An underwater motor has a short plain shaft. This part carries a plastic spinner and a plastic propeller on it.

Distances are from the end face of the motor's bell.

- Shaft: 4 mm diameter, 12 mm long, with a flat 1.6 mm from the axis between 4.5 and 12 mm.
- Spinner: 12.4 mm bore, hub from 17 to 24.5 mm; 2.4 mm access holes at 7.5 mm, every 90°.
- Propeller: hub seat from 24.5 to 30 mm, then a 0.8 mm washer and an M4 locking nut 5 mm high.
- Both hubs have a 6.2 mm hole with two flats 4.7 mm apart, square to one pair of access holes.
- Torque: 0.2 N m at peak, both ways. Thrust: 25 N, both ways.
- Runs flooded in fresh and salt water; the propeller is changed by the user.
- 5 a year.

The torque reverses at every end of the run, so neither joint may rely on friction alone. At the shaft 0.2 N m is 100 N at 2 mm radius. One M3 set screw bears on the flat, and a second at 90° takes up the play, both 7.5 mm up. Thrust ahead presses the body against the bell; astern only the screws' grip holds it, which is to be tested.

A 12 mm body gives these screws 4 mm of thread. Its bore is reamed to 4.02 mm, close enough for the propeller to run true.

Beyond the shoulder at 17 mm a 6 mm stud with two flats 4.5 mm apart drives spinner and propeller. It ends at 29 mm, 1 mm short of the propeller's seat, so that the nut clamps the plastic and not the stud. The M4 thread runs to 37 mm, past the nut, with a relief of 3 mm diameter at its root.

Turning suits a part whose diameters must share one axis; flats and cross holes follow. Stainless 303 cuts cleanly but can pit in salt water, so it needs rinsing.

The part in build123d (millimetres):

```python
"""Propeller adapter. Sits on the motor's shaft; two flats drive spinner and propeller. Its front face is z = 0."""

from build123d import *

SHAFT_D = 4
BELL_X = (-3, 1)
GRUB_X = 8.5
ADAPTER_D, ADAPTER_END, ADAPTER_BORE, ADAPTER_FIT = 12, 18, 13, 4.02
STUD_D, STUD_FLATS, STUD_END, THREAD_D, THREAD_END, RELIEF = 6, 4.5, 30, 4, 38, (3, 1.5)
LOW = (Align.CENTER, Align.CENTER, Align.MIN)


def outline(points, plane=Plane.XZ):
    """A closed outline of straight lines."""
    with BuildSketch(plane) as sketch:
        with BuildLine():
            Polyline(*points, close=True)
        make_face()
    return sketch.sketch


def slab(x, y, z, mode=Mode.ADD):
    """A box between two values on each axis."""
    with Locations((sum(x) / 2, sum(y) / 2, sum(z) / 2)):
        Box(abs(x[1] - x[0]), abs(y[1] - y[0]), abs(z[1] - z[0]), mode=mode)


def rod(start, way, d, length, mode=Mode.ADD):
    """A cylinder from a point along a direction."""
    with Locations(Plane(start, z_dir=way)):
        Cylinder(d / 2, length, align=LOW, mode=mode)


def bore(start, way, d, depth, point=False):
    """A hole from a point along a direction; a blind drilled one ends in the drill's point."""
    rod(start, way, d, depth, Mode.SUBTRACT)
    if point:
        with Locations(Plane(Vector(start) + Vector(way).normalized() * depth, z_dir=way)):
            Cone(d / 2, 0, 0.3 * d, align=LOW, mode=Mode.SUBTRACT)


def countersink(start, way, d):
    with Locations(Plane(start, z_dir=way)):
        Cone(d / 2, 0, d / 2, align=LOW, mode=Mode.SUBTRACT)


r, stud, thread, neck = ADAPTER_D / 2, STUD_D / 2, THREAD_D / 2, RELIEF[0] / 2
shoulder, stud_end, end = (x - BELL_X[1] for x in (ADAPTER_END, STUD_END, THREAD_END))
with BuildPart() as adapter:
    revolve(outline([(0, 0), (r - 0.3, 0), (r, 0.3), (r, shoulder - 0.5), (r - 0.5, shoulder), (stud, shoulder), (stud, stud_end - 0.4), (stud - 0.4, stud_end), (neck, stud_end),
                     (neck, stud_end + RELIEF[1]), (thread, stud_end + RELIEF[1]), (thread, end - 0.5), (thread - 0.5, end), (0, end)]), Axis.Z)
    bore((0, 0, 0), (0, 0, 1), ADAPTER_FIT, ADAPTER_BORE - 0.5)
    countersink((0, 0, 0), (0, 0, 1), SHAFT_D + 0.6)
    bore((0, 0, 0), (0, 0, 1), SHAFT_D - 0.2, ADAPTER_BORE, point=True)
    for side in (-1, 1):
        slab((side * STUD_FLATS / 2, side * r), (-r, r), (shoulder, end), Mode.SUBTRACT)
    for way in ((1, 0, 0), (0, 1, 0)):
        bore((0, 0, GRUB_X - BELL_X[1]), way, 3, ADAPTER_D)

result = adapter.part
```
